Two of these discs, one on each side of a swing arm, roll on the inside of a robot's rubber track. Measured from the track's middle plane, the arm's face and the bearing's inner ring (25 mm bore, 32 mm outside) lie at 22 mm, the live 25 mm axle ends at 66.5 mm with an M8 thread, a 40 mm cap is screwed on there, and the track's edge is at 75 mm. The disc carries a bonded tyre, 42 mm wide and 142.04 mm inside, that must start at 28 mm; on a stone one disc alone may take 1.9 kN, mud and water are constant, 600 are needed a year, and every gram is unsprung.

A light disc is wanted that clamps firmly on its axle. It is turned from 6061, and the pockets are milled from the outer face.

A nose of 31 mm diameter reaches in to 22 mm, so the disc presses on the bearing's inner ring only and the arm stays 6 mm clear. The hub's outer face is at 67 mm, half a millimetre past the axle's end. The cap therefore clamps the wheel and not the axle. The rim runs on to 70 mm and supports the tyre's full width.

Eight pockets, 35 mm deep, leave a 4 mm web on the inner side, 4 mm spokes and a 4.5 mm rim. If one spoke took the whole 1.9 kN, its 4 × 35 mm section would see about 14 MPa. The 25.05 mm bore slides over the axle by hand, so the outer disc can be changed in the field.

CAD program (CadQuery, mm):

```python
"""Road wheel."""

import math
import cadquery as cq

PLAY = 0.05  # added to the bore, which slides over the axle
WEB = 4
RIB = 4
POCKET_R = 5
ROAD_R = 77
TYRE_T = 6
WHEEL_W, WHEEL_GAP, WHEEL_SPOKES, AXLE_D = 42, 56, 8, 25
SWING_T = 44
CHAMFER = 0.5


def sectors(r_in, r_out, count, rib, r, z, depth):
    """Pockets between spokes."""
    def corner(radius, side):
        angle = side * (math.pi / count - math.asin(rib / 2 / radius))
        return radius * math.cos(angle), radius * math.sin(angle)

    pocket = (
        cq.Workplane("XY", origin=(0, 0, z))
        .moveTo(*corner(r_in, -1))
        .lineTo(*corner(r_out, -1))
        .threePointArc((r_out, 0), corner(r_out, 1))
        .lineTo(*corner(r_in, 1))
        .threePointArc((r_in, 0), corner(r_in, -1))
        .close()
        .extrude(depth)
        .edges("|Z")
        .fillet(r)
    )
    return [pocket.rotate((0, 0, 0), (0, 0, 1), i * 360 / count) for i in range(count)]


WHEEL_FACE = WHEEL_GAP / 2 + WHEEL_W
CAP_SEAT = WHEEL_FACE - 3


def wheel(radius):
    rim, z0, hole = radius - TYRE_T, WHEEL_GAP / 2, (AXLE_D + PLAY) / 2
    disc = (
        cq.Workplane("XZ")
        .polyline([
            (hole, SWING_T / 2),
            (15.5, SWING_T / 2),
            (15.5, z0),
            (rim - CHAMFER, z0),
            (rim, z0 + CHAMFER),
            (rim, WHEEL_FACE - CHAMFER),
            (rim - CHAMFER, WHEEL_FACE),
            (rim - 4, WHEEL_FACE),
            (rim - 4, CAP_SEAT),
            (hole + CHAMFER, CAP_SEAT),
            (hole, CAP_SEAT - CHAMFER),
        ])
        .close()
        .revolve(360, (0, 0, 0), (0, 1, 0))
    )
    floor = z0 + WEB
    for pocket in sectors(22, rim - 4.5, WHEEL_SPOKES, RIB, POCKET_R, floor, CAP_SEAT - floor):
        disc = disc.cut(pocket)
    return disc


result = wheel(ROAD_R)
```
